- Holds one motor of a small quadcopter upright in its arm, and serves as the landing foot at that corner.
- Heights are from the floor. The arm ends in a flat ring, 1 mm thick, underside at 4 mm, 14.5 mm outside, with an 11.4 mm hole. A round keyway of 1.7 mm radius, centred 4.5 mm from the axis, opens the hole toward the craft's centre.
- The motor is a plain can of 8.5 mm diameter, put in from above. The rim of its end cap must stop at 1.5 mm.
- Two leads, 0.7 mm thick, leave the cap's underside and must come up on the keyway side without being pinched.
- A pin must reach the end cap from below when a propeller is pressed on.
- Loads: 0.31 N of steady lift, and a 12 N landing blow from below.
- Dry use, 0 to 40 °C. The pilot may change the motor.
- 40,000 a year.

Rubber can snap into the ring, grip the motor and cushion the landing in one piece, so I mould it in NBR by compression. The bore is 8.1 mm free. The 8.5 mm can squeezes the 1.65 mm wall in the ring by 12%, and that holds the motor without a clamp.

A 7.7 mm ledge catches the cap's rim at 1.5 mm. Below it the foot is open, for the leads and for the backing pin. The channel is 1.8 mm wide, enough for both leads side by side. It reaches 5.3 mm from the axis, which would leave only 0.4 mm of rubber inside the round hole. The key fills the keyway and makes that 0.9 mm, besides turning the channel the right way.

The groove is 1 mm wide. The upper flange is 14 mm across and is worked through the hole. The lower one matches the ring at 14.5 mm and spreads the landing blow over about 63 mm², or 0.2 MPa. A split middle plate in the mould forms groove and key.

CAD program (CadQuery, mm):

```python
"""Grommet. Foot and motor mount in one. The lead channel and the key look toward -x."""

import cadquery as cq

PLATE_T = 1
PLATE_Z = 4  # underside of the main plate above the floor
DECK_Z = PLATE_Z + PLATE_T
RING_D = 14.5
RING_HOLE = 11.4
KEY_W, KEY_AT = 3.4, 4.5  # keyway that turns each grommet's lead channel toward its arm
GROMMET_BORE = 8.1  # the 8.5 motor can squeezes the wall in the ring by 12%
GROMMET_TOP = DECK_Z + 2.8
GROMMET_LIP = 0.5
GROMMET_COLLAR_D = 14  # the upper flange, which is worked through the ring
FOOT_R, CROWN_R, MOUTH_R = 5.3, 5, 4.7
DOME_R, FOOT_EDGE = 4.2, 0.4
MOUTH_H = 0.9
LEDGE_D = 7.7  # the rim of the motor's end cap stops on this ledge
CHANNEL_W, CHANNEL_AT = 1.8, 4.4
MOTOR_Z = 1.5

bore, rim, collar = GROMMET_BORE / 2, RING_D / 2, GROMMET_COLLAR_D / 2
profile = (
    cq.Workplane("XZ")
    .moveTo(bore, GROMMET_TOP - GROMMET_LIP)
    .lineTo(bore, MOTOR_Z)
    .lineTo(LEDGE_D / 2, MOTOR_Z)
    .lineTo(LEDGE_D / 2, MOUTH_H)
    .lineTo(MOUTH_R, 0)
    .lineTo(FOOT_R, 0)
    .radiusArc((rim, PLATE_Z - GROMMET_LIP), -DOME_R)
    .lineTo(rim, PLATE_Z)
    .lineTo(RING_HOLE / 2, PLATE_Z)
    .lineTo(RING_HOLE / 2, DECK_Z)
    .lineTo(collar, DECK_Z)
    .lineTo(collar, DECK_Z + GROMMET_LIP)
    .radiusArc((CROWN_R, GROMMET_TOP), -DOME_R)
    .lineTo(bore + GROMMET_LIP / 2, GROMMET_TOP)
    .close()
)
outline = profile.val().fillet2D(FOOT_EDGE, profile.vertices("<Z").vals())
grommet = cq.Workplane("XZ").add(outline).toPending().revolve(360, (0, 0, 0), (0, 1, 0))

key = (
    cq.Workplane("XY", origin=(0, 0, PLATE_Z))
    .center(-KEY_AT, 0)
    .circle(KEY_W / 2)
    .extrude(PLATE_T)
    .cut(cq.Workplane("XY", origin=(0, 0, PLATE_Z)).circle(MOUTH_R).extrude(PLATE_T))
)

lead_channel = (
    cq.Workplane("XY")
    .moveTo(0, CHANNEL_W / 2)
    .lineTo(-CHANNEL_AT, CHANNEL_W / 2)
    .threePointArc((-CHANNEL_AT - CHANNEL_W / 2, 0), (-CHANNEL_AT, -CHANNEL_W / 2))
    .lineTo(0, -CHANNEL_W / 2)
    .close()
    .extrude(GROMMET_TOP)
)

result = grommet.union(key).cut(lead_channel)
```
